The battery and circuit boards of a small inspection robot should lift out of its hull as one unit, on the base that you are to design. It goes in through a hatch 186 × 316 mm, and drops over four M4 studs on a 160 × 280 mm rectangle, where spacers hold it 4 mm above the hull's floor. From the middle of that rectangle, as right and forward: a 140 × 86 mm drive board at (0, 94), a 100 × 70 control board at (−30, −94) and a 46 × 70 link board at (55, −94), each with M3 holes 5 mm in from its corners and raised off the base. A 620 g battery in a tray sits at (0, −6); its strap takes four M4 screws on a 138 × 26 mm rectangle. Below the hatch, cable clips on the hull's side walls leave 180 mm between them. The hull is dry inside, and 150 are built a year.

A flat plate does this job: the boards and the battery only need fixed points, and nothing heavier than 620 g rests on it. It is 2 mm aluminium, 176 × 296 mm, which passes the hatch with 5 mm to spare at each side and 20 in its length. Between the cable clips below, it has 2 mm at each side.

Every thread is a clinch part pressed into a laser-cut hole, so the plate needs no tapping and can be cut in one go. Twelve 4.2 mm holes take the standoffs under the boards, and four 5.4 mm holes take the strap's nuts. Those nuts sit underneath and are 2 mm high, half of the 4 mm gap to the floor.

The holes for the floor studs are 4.5 mm, loose enough to drop over all four together. Two windows of 96 × 48 mm, under the battery and the drive board, save about 50 g. The outer corners are rounded to 6 mm for handling through the hatch.

The model, in build123d:

```python
"""Carrier. x to the right of the hull's centre line, y forward from its rear wall, z up from the plate's underside; the middle of the stud rectangle is at (0, 234)."""

from build123d import *

CLEAR = {2: 2.4, 3: 3.4, 4: 4.5, 5: 5.5, 6: 6.6}
CLINCH_HOLE = {3: 4.2, 4: 5.4}  # for self-clinching parts: M3 standoffs and M4 nuts
CARRIER = (176, 296)
CARRIER_Y = 234
CARRIER_T = 2
CARRIER_STUD = (160, 280)
BOARD_INSET = 5
DRIVE_BOARD, DRIVE_BOARD_AT = (140, 86), (0, 328)
CONTROL_BOARD, CONTROL_BOARD_AT = (100, 70), (-30, 140)
LINK_BOARD, LINK_BOARD_AT = (46, 70), (55, 140)
BATTERY_Y = 228
STRAP_SCREWS = (138, 26)


def corners(size, centre=(0, 0), inset=0):
    return [(centre[0] + a * (size[0] / 2 - inset), centre[1] + b * (size[1] / 2 - inset)) for b in (-1, 1) for a in (-1, 1)]


STUDS = corners(CARRIER_STUD, (0, CARRIER_Y))
STRAP_HOLES = corners(STRAP_SCREWS, (0, BATTERY_Y))
BOARD_HOLES = [p for size, at in ((DRIVE_BOARD, DRIVE_BOARD_AT), (CONTROL_BOARD, CONTROL_BOARD_AT), (LINK_BOARD, LINK_BOARD_AT)) for p in corners(size, at, BOARD_INSET)]

with BuildPart() as plate:
    with BuildSketch():
        with Locations((0, CARRIER_Y)):
            RectangleRounded(*CARRIER, 6)
        with Locations((0, BATTERY_Y), DRIVE_BOARD_AT):
            RectangleRounded(96, 48, 8, mode=Mode.SUBTRACT)
        for places, d in ((STUDS, CLEAR[4]), (STRAP_HOLES, CLINCH_HOLE[4]), (BOARD_HOLES, CLINCH_HOLE[3])):
            with Locations(*places):
                Circle(d / 2, mode=Mode.SUBTRACT)
    extrude(amount=CARRIER_T)

result = plate.part
```
